An encoder's glass disc and a small magnet must turn with a motor shaft. Design the piece that joins them. Heights are from the shaft's shoulder.
- Shaft end: 4.98 diameter, 4.8 long, with a flat 2.0 from the axis.
- Disc: glass, 18 outside, 8 bore, 1 thick, underside at 4.4. It is centred by up to 0.1 each way while its glue is wet.
- Magnet: 6 diameter, 1.5 thick, underside at 5.2, on the axis. A circuit board lies at 7.3.
- A lamp stands beside the hub, 5.1 from the axis and up to 2.9 high. Its light passes the disc from 5.2 radius outwards.
- Up to 6000 rpm in both directions, without slip.
- It must come off again for service.
- 30,000 a year.

The disc must run flat and true, so bore and disc seat are turned, in 6061-T6 bar: light, and not magnetic beside the magnet.

The body is 9 mm across, 0.6 mm clear of the lamp. Above the lamp it widens to a 10.4 mm flange, the widest that leaves the light free, which gives the glass a seat at 4.4. A 7.8 mm spigot stands in the disc's 8 mm bore and leaves the 0.1 mm all round for centring.

The spigot's end is a cup of 6.1 mm for the magnet. Its floor at 5.2 stays 0.4 mm clear of the shaft's end.

An M2 set screw on the shaft's flat holds the hub and can be undone. The wall gives it 2 mm of thread, five turns, and a 2.5 mm screw ends flush with the body.

The part in FreeCAD (millimetres):

```python
"""Disc hub."""

import FreeCAD as App
import Part
from FreeCAD import Vector

LEAD_IN = 0.3
M2 = 2
HUB_D, HUB_BORE, HUB_L = 9, 5, 6
HUB_FLANGE_D, HUB_FLANGE_T, DISC_SEAT = 10.4, 0.8, 4.4
TURN_MAGNET_D = 6
TURN_MAGNET_SEAT = 5.2
TURN_MAGNET_PLAY = 0.1
SET_SCREW_AT = 2
DISC_BORE = 8
DISC_PLAY = 0.2


def half_section(points):
    """Half of a round piece: corners (r, z) or (r, z, chamfer)."""
    corners = [Vector(p[0], 0, p[1]) for p in points]
    outline = []
    for i, p in enumerate(points):
        corner = corners[i]
        if len(p) == 3:
            before = (corners[i - 1] - corner).normalize()
            after = (corners[(i + 1) % len(corners)] - corner).normalize()
            outline += [corner + before * p[2], corner + after * p[2]]
        else:
            outline.append(corner)
    return Part.Face(Part.makePolygon(outline + outline[:1]))


spigot_r, cup_r, under = (DISC_BORE - DISC_PLAY) / 2, (TURN_MAGNET_D + TURN_MAGNET_PLAY) / 2, DISC_SEAT - HUB_FLANGE_T
hub = half_section([
    (HUB_BORE / 2, 0, LEAD_IN), (HUB_D / 2, 0, LEAD_IN), (HUB_D / 2, under), (HUB_FLANGE_D / 2, under), (HUB_FLANGE_D / 2, DISC_SEAT),
    (spigot_r, DISC_SEAT), (spigot_r, HUB_L, LEAD_IN), (cup_r, HUB_L), (cup_r, TURN_MAGNET_SEAT),
    (HUB_BORE / 2, TURN_MAGNET_SEAT)]).revolve(Vector(0, 0, 0), Vector(0, 0, 1), 360)
hub = hub.cut(Part.makeCylinder(M2 / 2, HUB_D, Vector(0, 0, SET_SCREW_AT), Vector(1, 0, 0)))

result = hub
Part.show(result)
```
